This is the body of a 68 mm drive wheel for a robot vacuum. Depths run inward from the wheel's visible outer face.

- Rubber tyre: 17 wide, bore 53.5 before it is stretched on, with 18 inner ribs, 3 wide and 1.2 high, from 2 to 15.
- Axle: 8 across with flats 6 apart, from 5 to 11, with an M3 thread in its end. The M3 screw has a head 5.6 across and 2.4 high, on washers 7 across and 1.3 thick together.
- Closing plate on the inner side: rests at 11 on four points of an 18.5 radius, held there by 2.6 × 8 screws, and covers the rim from 15 to 17.

A fixed edge stands 2 mm outside the outer face. The wheel carries 9 N, now and then 100 N, and at most 0.42 N m. It's the part that owners see. Make it for 400,000 a year.

A visible part in this number is a moulding, and ABS gives a good face and takes thread-forming screws. The mould parts just behind the face, and the gate hides under the tyre.

The rim is 55 across at the face and 54.5 at its inner edge, so the tyre is stretched by at least 1 and grips. Eighteen keyways take its ribs. They stop at the 2 mm face, which holds the tyre on that side.

A boss in the middle has a socket with two flats, 6 deep. With 5 mm bearing, 0.42 N m gives 3 × 420 / (2 × 5 × 2.65²) = 18 MPa at the flats' edges. The M3 screw clamps a 2 mm floor against the axle's end. It sits in a recess 30 across and 3 deep, so its head stands 0.7 proud and clears the fixed edge.

Eight ribs carry load from boss to rim. Four posts, 5.6 across, end at 11 and take the plate's screws. A fine groove near the rim is for looks.

CAD program (build123d, mm):

```python
"""Hub."""

import math
from build123d import *

def polar(radius, angle):
    return Vector(radius, 0).rotate(Axis.Z, angle)


def slope(angle):
    return math.tan(math.radians(angle))


UP = (Align.CENTER, Align.CENTER, Align.MIN)
DRAFT = 1
BORE_DRAFT = 0.75
LEAD = 0.3  # lead-in chamfers
RIB = 1.2
WHEEL_W = 17
RIM_D = 55
RIM_WALL, HUB_WALL = 2.5, 2
RING_D, RING_W, RING_DEPTH = 49.5, 1, 0.6
RECESS_D, RECESS_DEPTH, RECESS_SIDE = 30, 3, 0.7
KEYS, KEY_W, KEY_H = 18, 3, 1.2  # ribs inside the tyre
HUB_H = WHEEL_W - HUB_WALL
HUB_SEAT = RECESS_DEPTH + HUB_WALL  # the axle's end bears here
HUB_BOSS_D, HUB_BOSS_H, HUB_RIB_H = 11.6, 11, 8.5
HUB_SCREWS, HUB_SCREW_R, HUB_POST_D = 4, 18.5, 5.6
HUB_SCREW = (2.6, 8, 4.9, 2.16)
PILOT = 0.82  # a thread-forming screw's pilot hole at its mouth, as a share of the thread
M3_CLEAR = 3.2
AXLE = Vector(0, 0)
SEAT_D = 8
SEAT_FLAT = 3


def peg(at, z0, z1, d, draft=DRAFT, mode=Mode.ADD):
    """A boss or a cored hole, d across at z0, that narrows toward z1."""
    end = d / 2 - abs(z1 - z0) * slope(draft)
    with Locations(Plane((at.X, at.Y, z0), x_dir=(1, 0, 0), z_dir=(0, 0, z1 - z0))):
        Cone(d / 2, end, abs(z1 - z0), align=UP, mode=mode) if draft else Cylinder(d / 2, abs(z1 - z0), align=UP, mode=mode)


def bore(at, z0, z1, d, draft=0, lead=LEAD):
    """A hole from its mouth at z0 to z1, with a lead-in."""
    peg(at, z0, z1, d, draft, Mode.SUBTRACT)
    peg(at, z0, z0 + math.copysign(lead + 0.1, z1 - z0), d + 2 * lead, 45, Mode.SUBTRACT)


def turned(points, blends=(), centre=AXLE):
    """A solid of revolution through (radius, z) points about an upright axis; blends are (point's number, radius)."""
    with BuildPart(mode=Mode.PRIVATE) as solid:
        with BuildSketch(Plane.XZ) as section:
            Polygon(*points, align=None)
            for number, radius in blends:
                fillet(section.vertices().sort_by_distance(points[number])[0], radius)
        revolve(axis=Axis.Z)
    return solid.part.moved(Location(centre))


def flatted(d, flat):
    """A round hole with two flats, each this far from its centre."""
    with BuildSketch(mode=Mode.PRIVATE) as outline:
        Circle(d / 2)
        Rectangle(2 * flat, 2 * d, mode=Mode.INTERSECT)
    return outline.sketch


def key_pattern(seat_d, more=0):
    with BuildSketch(mode=Mode.PRIVATE) as keys:
        with PolarLocations(seat_d / 2, KEYS):
            RectangleRounded(2 * (KEY_H + more), KEY_W + 2 * more, 0.5 + more)
    return keys.sketch


def hub_posts():
    return [polar(HUB_SCREW_R, 360 * (k + 0.5) / HUB_SCREWS) for k in range(HUB_SCREWS)]


rim, recess, ring = RIM_D / 2, RECESS_D / 2, RING_D / 2
lean, inner = (HUB_H - HUB_WALL) * slope(DRAFT), RIM_D / 2 - RIM_WALL
with BuildPart() as hub:
    add(turned([
        (0, 0), (ring - RING_W / 2, 0), (ring - RING_W / 4, RING_DEPTH), (ring + RING_W / 4, RING_DEPTH), (ring + RING_W / 2, 0),
        (rim, 0), (rim, HUB_WALL), (rim - lean, HUB_H), (inner, HUB_H), (inner - lean, HUB_WALL),
        (recess + HUB_WALL - LEAD, HUB_WALL), (recess + HUB_WALL - LEAD - RECESS_SIDE, HUB_SEAT), (0, HUB_SEAT)], [(5, 0.5), (9, 1)]))
    # Keyways for the tyre's ribs, axle boss, screw posts and ribs
    extrude(Pos(Z=HUB_H) * Rot(X=180) * key_pattern(RIM_D, lean), HUB_H - HUB_WALL, taper=DRAFT, mode=Mode.SUBTRACT)
    with BuildSketch(Plane.XY.offset(HUB_WALL)):
        with PolarLocations(0, 2 * HUB_SCREWS):
            Rectangle(inner + 0.2, RIB + 0.1, align=(Align.MIN, Align.CENTER))
    extrude(amount=HUB_RIB_H - HUB_WALL, taper=DRAFT)
    peg(AXLE, HUB_SEAT, HUB_BOSS_H, HUB_BOSS_D, DRAFT)
    for post in hub_posts():
        peg(post, HUB_WALL, HUB_BOSS_H, HUB_POST_D)
        bore(post, HUB_BOSS_H, HUB_WALL + 0.5, PILOT * HUB_SCREW[0], BORE_DRAFT)
    ease = (HUB_BOSS_H - HUB_SEAT) * slope(BORE_DRAFT)
    extrude(Pos(Z=HUB_BOSS_H) * Rot(X=180) * flatted(SEAT_D + 2 * ease, SEAT_FLAT + ease), HUB_BOSS_H - HUB_SEAT, taper=BORE_DRAFT, mode=Mode.SUBTRACT)
    peg(AXLE, HUB_BOSS_H, HUB_BOSS_H - 1, SEAT_D + 2 * LEAD, 45, Mode.SUBTRACT)
    # Recess and hole for the wheel screw
    add(turned([(0, 0), (recess, 0), (recess - RECESS_SIDE, RECESS_DEPTH), (0, RECESS_DEPTH)], [(2, 0.8)]), mode=Mode.SUBTRACT)
    peg(AXLE, RECESS_DEPTH, HUB_SEAT, M3_CLEAR, 0, Mode.SUBTRACT)

result = hub.part
```
